We need the motor shaft for the robot's shoulder joints, 600 a year. It carries the magnets and drives a strain-wave reducer at up to 7,000 rpm, with 1.5 N m at peak. Distances run along the axis from the joint's output face.
- Wave generator: 28 to 33.5, bore 15.04 with two flats 14.04 apart.
- Ball bearings 15 × 24 × 5: 35 to 40 and 54.5 to 59.5. Their inner rings are 17.9 outside.
- Magnet ring, bonded: bore 17, from 41 to 54.
- Brake disc, same flatted bore: 61.2 to 72.5; it takes 0.6 N m.
- Encoder ring, bonded: bore 15.06, 72.8 to 74, where the shaft must end.

A 10 mm cable tube runs right through and turns a hundred times slower. It must not touch.

Everything here hangs on two bearing seats that run true, with a tube passing inside. I turn the shaft from C45, 46 mm long, and grind both 15 mm seats in one holding.

The bore is 11.5 mm, which leaves 0.75 mm all round the tube. Between the bearings the shaft is 16.94 mm: that seats the magnet ring with room for adhesive, and its ends are shoulders that touch only the bearings' inner rings. A 20 mm collar stops the magnets at 41 and stays 0.2 mm off the front bearing.

Two milled flats at each end, 13.94 mm across, drive the wave generator and the brake disc. That gives 0.1 mm to slide them on, and retaining compound takes it up. The wall under a flat is 1.2 mm. At 1.5 N m its shear is about 1,500 / (2 × 129 × 1.2) = 5 MPa, so no key is needed.

The part in CadQuery (millimetres):

```python
"""Large rotor shaft."""

import cadquery as cq

SIDES = (1, -1)
BOND = 0.06
BEARING_FIT = 0.006
SHAFT_FLAT = 0.5
ROTOR_FLAT = SHAFT_FLAT + 0.03  # milled deeper than the flats in the wave generator and brake disc that slide over it
BEARING_W = 5
SHIELD_WEB = 2

d = 62
gear = 36  # length of the reducer
web = 2
stack = 13
turns = 2.5  # overhang of the winding
shaft_d = 15
shaft_bore = 11.5
brake = 14
nest = 0.5  # how far the encoder rings lie inside the brake
edge = 0.2

stack_start = gear + web + turns + 0.5
stack_end = stack_start + stack
front_bearing = stack_start - 1 - BEARING_W
rear_bearing = stack_end + 0.5
floor = stack_end + turns + 0.5 + SHIELD_WEB  # of the shield, under the brake
rings = floor + brake - nest

start, front, end = gear - 8, front_bearing + BEARING_W, rings + 1.5
seat = (shaft_d + BEARING_FIT) / 2
shoulder = (shaft_d + 2 - BOND) / 2
collar = (shaft_d + 5) / 2
bore = shaft_bore / 2

# The end of the shaft, and the flats' start and end: for the wave generator, and for the brake's disc.
shaft_flats = [(start, gear - 2.5), (rear_bearing + BEARING_W + 1.7, end)]

profile = [
    (seat - edge, start),
    (seat, start + edge),
    (seat, front),
    (shoulder, front),
    (shoulder, stack_start - 0.8),
    (collar - edge, stack_start - 0.8),
    (collar, stack_start - 0.8 + edge),
    (collar, stack_start - edge),
    (collar - edge, stack_start),
    (shoulder, stack_start),
    (shoulder, rear_bearing - edge),
    (shoulder - edge, rear_bearing),
    (seat, rear_bearing),
    (seat, end - edge),
    (seat - edge, end),
    (bore + edge, end),
    (bore, end - edge),
    (bore, start + edge),
    (bore + edge, start),
]
rotor_shaft = cq.Workplane("XZ").polyline(profile).close().revolve(360, (0, 0), (0, 1))

for low, high in shaft_flats:
    flats = (
        cq.Workplane("XY", origin=(0, 0, low))
        .pushPoints([(side * (shaft_d / 2 - ROTOR_FLAT + d / 2), 0) for side in SIDES])
        .rect(d, 2 * d)
        .extrude(high - low)
    )
    rotor_shaft = rotor_shaft.cut(flats)

result = rotor_shaft
```
